Please design the hub for a robot's drive wheel. It carries a cast-on rubber tread of 100 mm outside diameter, which must be at least 15 mm thick and runs from 9 to 67 mm inward of the end plate's face (the datum). The shaft is 15 mm, with a 19 mm shoulder facing the wheel at 26 mm. A 5 x 5 x 20 key is centred at 47 mm, its top 9.5 mm from the axis. A 28 mm collar on the shaft closes the far side at 68 mm. A fixed bearing housing, 40 mm across, stands out 16 mm from the plate into the wheel's space. The wheel carries 66 N, about 200 N over bumps, and drives with up to 2.6 N m in both directions. It works outdoors on dusty glass. 1,200 a year.

The bearing housing reaches into the wheel's own width, so the hub needs a recess. I make it 46 mm across and 18 mm deep, from a front face at 8 mm: that leaves 3 mm of air round the fixed part and puts the recess floor on the shaft's shoulder at 26. The other face is at 68, against the collar, so the hub is held both ways without a screw of its own.

The outside is 56 mm. That leaves a 5 mm wall round the recess and 22 mm of rubber, which softens the joints between panels. The hub is 1 mm longer than the tread at each side, where the mould can close on metal.

It is turned from 6061 bar, reamed to 15 mm and broached 5 mm wide, up to 9.8 mm from the axis. At 2.6 N m the key pushes with 2.6 / 0.0075 = 350 N, about 12 MPa on its straight side. Black anodising protects it.

CAD program (CadQuery, mm):

```python
"""Wheel hub. z = 0 is the end plate's face, and the brief's distances inward of it are negative z."""

import cadquery as cq

WHEEL_W = 60
WHEEL_GAP = 8
HUB_D, HUB_RECESS_D, HUB_RECESS = 56, 46, 18
WHEEL_OUT, WHEEL_IN = -WHEEL_GAP, -WHEEL_GAP - WHEEL_W
HUB_FLOOR = WHEEL_OUT - HUB_RECESS
STUB_D = 15
WHEEL_KEY = (5, 20)
WHEEL_KEY_TOP = 9.8


def half_section(points):
    """Sketch of a round piece's (radius, z) outline, ready to revolve about z."""
    return cq.Workplane("XZ").polyline(points).close()


EDGE = 0.5
STUB_R = STUB_D / 2


def broken(outside, inside):
    """A ring's outline from its outside and its bore, both listed from the same end."""
    return outside + inside[::-1]


HUB_OUT = [(HUB_D / 2, WHEEL_OUT), (HUB_D / 2, WHEEL_IN)]
HUB_IN = [
    (HUB_RECESS_D / 2 + EDGE, WHEEL_OUT),
    (HUB_RECESS_D / 2, WHEEL_OUT - EDGE),
    (HUB_RECESS_D / 2, HUB_FLOOR),
    (STUB_R + EDGE, HUB_FLOOR),
    (STUB_R, HUB_FLOOR - EDGE),
    (STUB_R, WHEEL_IN),
]

hub = half_section(broken(HUB_OUT, HUB_IN)).revolve(360, (0, 0), (0, 1))
keyway = cq.Workplane("XY", origin=(0, 0, WHEEL_IN)).box(
    WHEEL_KEY_TOP, WHEEL_KEY[0], WHEEL_W, centered=(False, True, False)
)

result = hub.cut(keyway)
```
